Sliding sideways in a toy's twin missile launcher, this piece passes a small motor's push to the left or the right latch. y runs from the centreline, x forward, z from the ground.

- Drive: a 1.3 mm peg, 2.5 mm below a pivot at y −4.95, z 15.5. It swings 30° each way and pushes with 1.9 N.
- Latches: inner faces at y ±12.8, pivots at x 23.2, free ends at x 17.1. Each needs about 1 N, and must not open when the toy is knocked.
- Missiles: 3.2 mm thick with a notch, pushed in along x at y ±11, z 15.5, just above; they must not snag.
- Guides: walls at x 16.6 and 19.2, floor at z 10.8, hold-down fingers at z 14.05, y 4 and −7.8.
- Runs dry.
- 100,000 a year.

A knock throws this piece toward a latch, so it should weigh almost nothing. I make it a bar of 1.2 × 1.8 mm on two small feet that fill the guide. In acetal, which also slides dry, that is about 0.1 g.

The peg's swing gives 2.5 × sin 30° = 1.25 mm of travel each way. The peg also rises 0.3 mm, so its slot is open at the top; at 1.5 mm wide it leaves 0.1 mm a side. The ends stop 0.1 mm short of the latches, so with the slot's play about 1 mm of the travel opens them.

As a latch swings out, its face tilts, and the contact would creep toward the pivot. Bevelled ends keep it at x 17.7, a lever of 5.5 mm instead of 5.2.

The missiles' undersides lie at z 13.9, level with the bar's top. Under them the top steps down 0.4 mm by a short ramp, so a notch can't catch on it. The piece is moulded flat, drawn through its thickness.

CAD program (build123d, mm):

```python
"""Release link."""

import functools
import math
from build123d import *

DRAFT = 1
PLAY = 0.1  # a side, between mouldings
BORE_Z, BORE_Y = 15.5, 11  # missiles, motor and sector lie in the plane where base and cover meet
MISSILE_D = 3.2
TRIP_Y = 4.5
MODULE = 0.3
PINION_TEETH = 9
SECTOR_TEETH = 54
SECTOR_Y = TRIP_Y - MODULE * (PINION_TEETH + SECTOR_TEETH) / 2
PEG_R = 2.5
PEG_D = 1.3
LINK_X = (16.8, 19)
LINK_Z = (10.9, 13.9)
LINK_T, LINK_H, LINK_FOOT = 1.2, 1.8, (8, 10)  # a light bar on two feet, so that a knock can't throw it hard against a latch
LINK_RELIEF, LINK_RAMP = 0.4, (8.7, 9.3)  # its top steps down under the missiles, so that their notches can't catch on it
LATCH_FACE = BORE_Y + MISSILE_D / 2 + 0.2


def slope(angle):
    return math.tan(math.radians(angle))


def rectangle(x0, x1, y0, y1):
    return [(x0, y0), (x1, y0), (x1, y1), (x0, y1)]


def inset(outline, by):
    """The outline with its edges moved inward: all by one size, or each by its own."""
    sides = list(zip(outline, [*outline[1:], outline[0]]))
    turn = math.copysign(1, sum(a[0] * b[1] - b[0] * a[1] for a, b in sides))
    lines = []
    for (a, b), step in zip(sides, by if isinstance(by, list) else [by] * len(sides)):
        nx, ny = turn * (a[1] - b[1]) / math.dist(a, b), turn * (b[0] - a[0]) / math.dist(a, b)
        lines.append((nx, ny, nx * a[0] + ny * a[1] + step))
    return [((c * e - f * b) / (a * e - d * b), (a * f - d * c) / (a * e - d * b)) for (a, b, c), (d, e, f) in zip([lines[-1], *lines], lines)]


def between(first, z0, second, z1, plane=Plane.XY):
    """A straight-sided solid from one outline to another."""
    with BuildPart() as solid:
        for outline, level in ((first, z0), (second, z1)):
            with BuildSketch(plane.offset(level)):
                Polygon(*outline, align=None)
        loft(ruled=True)
    return solid.part


def prism(outline, z0, z1, draft=0, plane=Plane.XY):
    """The outline at z0, drawn in by the draft toward z1."""
    if draft:
        return between(outline, z0, inset(outline, abs(z1 - z0) * slope(draft)), z1, plane)
    with BuildPart() as solid:
        with BuildSketch(plane.offset(min(z0, z1))):
            Polygon(*outline, align=None)
        extrude(amount=abs(z1 - z0), dir=plane.z_dir)
    return solid.part


def turned(profile, start=0, end=360):
    """A profile of (radius, height) turned about Z between two angles; a third size rounds that corner."""
    with BuildPart() as solid:
        with BuildSketch(Plane.XZ.rotated((0, 0, start))) as section:
            Polygon(*(corner[:2] for corner in profile), align=None)
            for *corner, radius in (corner for corner in profile if len(corner) == 3):
                fillet(section.vertices().sort_by_distance(corner)[0], radius)
        revolve(axis=Axis.Z, revolution_arc=end - start)
    return solid.part


def post(at, d, z0, z1, draft=DRAFT, plane=Plane.XY):
    """A round boss or core pin, d across at z0 and thinner by the draft toward z1."""
    return plane.location * Pos(*at) * turned([(0, z0), (d / 2, z0), (d / 2 - abs(z1 - z0) * slope(draft), z1), (0, z1)])


def rod(y, z, d, x0, x1):
    """A cylinder along X."""
    return post((y, z), d, x0, x1, 0, Plane.YZ)


def pair(shape):
    return [shape, shape.mirror(Plane.XZ)]


@functools.cache
def make_link():
    """Along Y, its thickness along X; an open slot takes the sector's peg."""
    low, high = LINK_Z
    end, slot = LATCH_FACE - PLAY, PEG_D / 2 + PLAY
    with BuildPart() as link:
        for outline in (rectangle(-end, end, high - LINK_H, high), rectangle(SECTOR_Y - 2, SECTOR_Y + 2, low + 0.2, high)):
            add(prism(outline, LINK_X[0], LINK_X[0] + LINK_T, plane=Plane.YZ))
        add(pair(prism(rectangle(*LINK_FOOT, low, high), *LINK_X, plane=Plane.YZ)))
        add(rod(SECTOR_Y, BORE_Z - PEG_R, 2 * slot, *LINK_X), mode=Mode.SUBTRACT)
        add(prism(rectangle(SECTOR_Y - slot, SECTOR_Y + slot, BORE_Z - PEG_R, high), *LINK_X, plane=Plane.YZ), mode=Mode.SUBTRACT)
        add(pair(prism([(LINK_RAMP[0], high), (LINK_RAMP[1], high - LINK_RELIEF), (end, high - LINK_RELIEF), (end, high)], *LINK_X, plane=Plane.YZ)), mode=Mode.SUBTRACT)
        add(pair(prism([(LINK_X[0] + 0.9, end), (LINK_X[1], end - 0.6), (LINK_X[1], end)], low, high)), mode=Mode.SUBTRACT)
    return link.part


result = make_link()
```
